Coil springs under a cleaning robot must stay in place while they work between flat steel plates. Design the end piece; every spring has one at each end. The springs are 33 mm outside with 2.5 mm wire, so 28 inside. The heaviest load is 125 N, and the shortest spring is then 33 long between the faces it bears on. Each plate is 6 mm thick and has an M5 thread on the spring's axis. Anything inside the coil, screw head included, must leave the two ends clear of each other. Floor water and cleaner splash here, and the coils must not rub the plate's paint. Yearly need: 6,000.

At 6,000 a year a one-piece moulding pays. Acetal slides well against the wire and takes no harm from water. A flange 36 across and 3 thick carries the coil clear of the paint. The load of 125 N on the wire's ring of 239 mm² is only 0.5 MPa. A 27 mm spigot centres the coil with 1 mm of play.

The spigot stands 6.5 above the flange. With washer and screw head that makes about 10.5 at each end, 21 of the 33 available.

A solid spigot would sink and warp, so six pockets core it out to walls of about 2 mm where they are narrowest. Between the pockets, at the spigot's rim, six corners stay about 5 thick; a slight sink there only adds to the coil's play. The pockets are drafted and open away from the flange, so the mould needs no slides. The middle hole is 5.5 for the M5 screw.

The part in build123d (millimetres):

```python
"""Spring seat. A cored spigot centres the spring."""

import math
from itertools import count
from build123d import *

LEFTWARD = (1, 0, 0)


def circle_of(radius, count, first=45, centre=(0, 0)):
    turns = [math.radians(first + 360 * k / count) for k in range(count)]
    return [(centre[0] + radius * math.cos(t), centre[1] + radius * math.sin(t)) for t in turns]


CLEAR = {3: 3.4, 4: 4.5, 5: 5.5, 6: 6.6, 8: 9}  # ISO 273 medium
DRAFT = 1
RIB_DRAFT = 0.6
SEAT_H = 9.5
SEAT_STEPS = (0, [(36, 3), (27, SEAT_H)])


def slope(degrees):
    return math.tan(math.radians(degrees))


def cone(d, z0, z1, at=(0, 0), draft=RIB_DRAFT):
    """A moulded rod: so thick at z0, and thinner toward z1."""
    return Solid.make_cone(d / 2, d / 2 - abs(z1 - z0) * slope(draft), abs(z1 - z0), Plane((*at, z0), LEFTWARD, (0, 0, z1 - z0)))


def cut(*shapes):
    add(list(shapes), mode=Mode.SUBTRACT)


(flange, t), (spigot, _) = SEAT_STEPS[1]
with BuildPart() as seat:
    add([cone(flange, 0, t), cone(spigot, t, SEAT_H)])
    chamfer(seat.edges().sort_by(Axis.Z)[-1], 0.5)
    fillet(seat.edges().filter_by(GeomType.CIRCLE).sort_by_distance((0, 0, t))[0], 0.5)
    cut(*[cone(6.4, SEAT_H, t - 1, point, DRAFT) for point in circle_of(8.1, 6)])
    fillet(seat.edges(Select.LAST).filter_by(GeomType.CIRCLE).group_by(Axis.Z)[0], 1.2)
    cut(cone(CLEAR[5], 0, SEAT_H, draft=-DRAFT))

result = seat.part
```
